On a machine's feed screw, a graduated dial must turn with the handwheel, yet slip by hand when the operator zeroes it. This part goes between screw and dial. The screw has a 12 mm neck with a 4 mm key, above a shoulder on its 15 mm bearing seat; a 21 mm shim ring lies level with that shoulder. The handwheel's hub seats 26 mm above it, and an M12 nut clamps the whole stack. The dial has a 26 mm bore. From 3 mm above the shoulder down, it opens to 33 mm. A wave washer, 26.4 x 31.6, sits between dial and hub and presses the dial toward the shoulder with 50 N. 300 a year are needed.

The part is a flanged bush, turned from free-cutting steel, reamed to 12 and broached for the key. It carries the M12 nut's clamping force from the handwheel to the screw's shoulder, so its length is exactly the 26 mm between them, and the dial is never pinched.

The outside is 25.96, a running fit in the dial's bore. At the foot a flange, 32 in diameter and 3 high, fits in the dial's recess. The wave washer presses the dial onto it, and friction there makes the dial follow the wheel until a hand holds it back. The flange nearly matches the washer's 31.6, so the push is square.

The foot is flat right across and bears on shoulder and shim together. At the keyway 5.2 mm of wall is left.

The part in FreeCAD (millimetres):

```python
"""Cross sleeve."""

import FreeCAD as App
import Part
from FreeCAD import Vector

FIT = 0.04  # running clearance, off the shaft
KEY_DEPTH = {4: (2.5, 1.8), 5: (3, 2.3), 6: (3.5, 2.8)}  # DIN 6885: in the shaft, in the hub
FEED_END = (12, 13)
SLEEVE_D, SLEEVE_FLANGE = 26, (32, 3)
CROSS_SLEEVE_L = 26
FEED_KEY = 4


def hub_keyway(bore, key, length):
    depth = bore / 2 + KEY_DEPTH[key][1]
    return Part.makeBox(depth, key, length, Vector(0, -key / 2, 0))


long = CROSS_SLEEVE_L

sleeve = Part.makeCylinder((SLEEVE_D - FIT) / 2, long)
flange = Part.makeCylinder(SLEEVE_FLANGE[0] / 2, SLEEVE_FLANGE[1])
sleeve = sleeve.fuse(flange).removeSplitter()
sleeve = sleeve.cut(Part.makeCylinder(FEED_END[0] / 2, long))
sleeve = sleeve.cut(hub_keyway(FEED_END[0], FEED_KEY, long))

result = sleeve.removeSplitter()
Part.show(result)
```
